Job: the nose of a pumpkin face on a small caged drone. Dark, simple, seen from several metres.

It sits on the front crest of the ABS cage. Take x = 0 on that crest and z = 0 at the joint between the cage's halves, in mm. The crest's outside has radius 90 there and curves back above on a radius of 82. Across, the lobe is rounder: an arc of radius 39 at the joint. Behind the nose the cage is solid over a triangle 14 wide at z = 0 that closes at z = 22. Two 1.7 holes go straight back through its 1.1 wall, at z 3 and 8.5.

Below, the mouth's upper edge lies at z = -0.8; the eyes begin 9.4 to each side. Nearer still, a screw block on each side stands 0.5 outside the crest, from x = 5.6 to 9 and z = 1.5 to 6. Don't bridge the joint by more than a hair, since the halves must come apart. Expect knocks and 70 g in crashes. Quantity: 100,000 a year.

I make the nose an upright triangle, 10.8 wide and 15.6 high before its corners are rounded to 0.6. It lies inside the cage's solid patch, so no edge hangs over a window. Its base is at z = -0.1, which leaves 0.7 to the mouth and practically nothing over the joint. Its flanks pass the screw blocks' lower corners by 0.7 too.

The plate is 1 thick and follows the crest 0.05 outside it. As the crest lies right behind, the pegs need no seats: the plate itself bears when it is knocked. The lobe falls away faster than the plate to the sides, so the base corners stand 0.24 off. They bend that far before they touch, at a strain of about 1.5 x 1 x 0.24 / 5.2² = 1.3%, which ABS takes.

Two 1.5 pegs in the 1.7 holes leave 0.1 all round for cement and keep the triangle upright. They pass the wall and end 0.6 inside.

Black ABS is coloured through, so scratches don't show, and it bonds to the ABS cage. Injection moulding forms plate and pegs in one shot, drawn along the pegs.

The model, in build123d:

```python
"""Nose."""

from functools import cache
from math import cos, radians, sin
from build123d import *

CAGE_WALL = 1.1
LEAD_IN = 0.3
LOBES = 12
LOBE = 360 / LOBES
CREST_R, CREASE_R = 90, 86
CAGE_LEAN = 1  # of the wall where it leaves the split
UPPER_CREST = ((82, 25), (35, 90), (62, 121))  # tangent arcs: radius, and the lean at which each ends
UPPER_CREASE = ((78, 25), (31, 90), (104, 108))
LOWER_CREST = ((58, 35), (44, 80))
LOWER_CREASE = ((48, 35), (40, 80))
HUB_TOP = 44.5
FACE_T, FACE_GAP, FACE_EDGE = 1, 0.05, 0.3
PEG_D = 1.5
PEG_SEAT = 2.6
PEG_PROUD = 0.6
NOSE, NOSE_CORNER = ((-5.4, -0.1), (5.4, -0.1), (0, 15.5)), 0.6
NOSE_PEGS = ((0, 3), (0, 8.5))


def polar(r, bearing, z=0):
    return Vector(r * sin(radians(bearing)), -r * cos(radians(bearing)), z)


def outline(corners, radius=0):
    with BuildSketch() as sketch:
        Polygon(*corners, align=None)
        if radius:
            fillet(sketch.vertices(), radius)
    return sketch.sketch


def discs(places, d):
    with BuildSketch() as sketch:
        with Locations(*places):
            Circle(d / 2)
    return sketch.sketch


def turned(profile, at=(0, 0)):
    """The profile (r, z), closed on its upright axis and revolved."""
    with BuildPart() as body:
        revolve(Plane.XZ * outline([(0, profile[0][1]), *profile, (0, profile[-1][1])]), Axis.Z)
    return body.part.solid().moved(Pos(*at))


def frontal(sketch, y0=-100, y1=-55):
    """The sketch (x, z), drawn through the front of the cage."""
    with BuildPart() as prism:
        extrude(Plane.XZ.offset(-y0) * sketch, y1 - y0, dir=(0, 1, 0))
    return prism.part


@cache
def meridian(start_r, arcs, inset=0):
    """A rib's line as (r, distance from the split), inset from the cage's outside."""
    with BuildLine() as line:
        lean = CAGE_LEAN
        at = Vector(start_r - inset * cos(radians(lean)), -inset * sin(radians(lean)))
        for radius, end in arcs:
            at = JernArc(at, (-sin(radians(lean)), cos(radians(lean))), radius - inset, end - lean) @ 1
            lean = end
    return line.wire()


@cache
def pumpkin(side, inset=0):
    """The lobed body above (1) or below (-1) the split."""
    crest = meridian(CREST_R, UPPER_CREST if side > 0 else LOWER_CREST, inset)
    crease = meridian(CREASE_R, UPPER_CREASE if side > 0 else LOWER_CREASE, inset)
    steps = 14 if side > 0 else 9
    rings = []
    for k in range(steps + 1):
        high, low = crest @ (k / steps), crease @ (k / steps)
        if k == 0 or (side > 0 and k == steps):
            z = HUB_TOP - inset if k else 0
            high, low = Vector(high.X, z), Vector(low.X, z)
        rings.append(Wire([Edge.make_three_point_arc(polar(low.X, LOBE * (n - 0.5), side * low.Y), polar(high.X, LOBE * n, side * high.Y),
                                                     polar(low.X, LOBE * (n + 0.5), side * low.Y)) for n in range(LOBES)]))
    end = [Face(rings[-1])] if side > 0 else Shell.make_loft([rings[-1], Vertex(0, 0, -low.Y)], ruled=True).faces()
    return Solid(Shell([Face(rings[0]), *Shell.make_loft(rings).faces(), *end])).fix()


@cache
def envelope(proud):
    """The front half of the round body that lies so far outside the crests; the face plates follow it."""
    upper, lower = meridian(CREST_R, UPPER_CREST[:2], -proud), meridian(CREST_R, LOWER_CREST, -proud)
    shares = [k / 10 for k in range(1, 11)]
    points = [((lower @ s).X, -(lower @ s).Y) for s in reversed(shares)] + [(CREST_R + proud, 0)] + [((upper @ s).X, (upper @ s).Y) for s in shares]
    with BuildPart() as body:
        with BuildSketch(Plane.XZ):
            with BuildLine():
                Spline(points)
                Polyline(points[-1], (0, points[-1][1]), (0, points[0][1]), points[0])
            make_face()
        revolve(axis=Axis.Z, revolution_arc=-180)
    return body.part


def plate(sketch, front, back, edge=0):
    """What the sketch covers of the envelope's skin, between two distances from the crests, with its front edge rounded."""
    with BuildPart() as skin:
        add(frontal(sketch))
        add(envelope(front), mode=Mode.INTERSECT)
        add(envelope(back), mode=Mode.SUBTRACT)
        if edge:
            fillet(skin.faces().sort_by(SortBy.AREA)[-2:].sort_by(Axis.Y)[0].edges(), edge)
    return skin.part


def pegs(places, side, root, seated=True):
    """Pegs from inside a face plate through the cage's wall; if seated, they have seats that bear on the cage."""
    with BuildPart() as studs:
        if seated:
            add(frontal(discs(places, PEG_SEAT), y1=-70))
            add(pumpkin(side), mode=Mode.SUBTRACT)
        for x, z in places:
            inside = min(point.Y for point, _ in pumpkin(side, CAGE_WALL).find_intersection_points(Axis((x, 0, z), (0, -1, 0))))
            peg = turned(((PEG_D / 2 - LEAD_IN, 0), (PEG_D / 2, LEAD_IN), (PEG_D / 2, 15)))
            add(Pos(x, inside + PEG_PROUD, z) * Rot(90, 0, 0) * peg)
        add(envelope(root), mode=Mode.INTERSECT)
    return studs.part


with BuildPart() as nose:
    add(plate(outline(NOSE, NOSE_CORNER), FACE_GAP + FACE_T, FACE_GAP, FACE_EDGE))
    add(pegs(NOSE_PEGS, 1, FACE_T / 2, seated=False))

result = nose.part
```
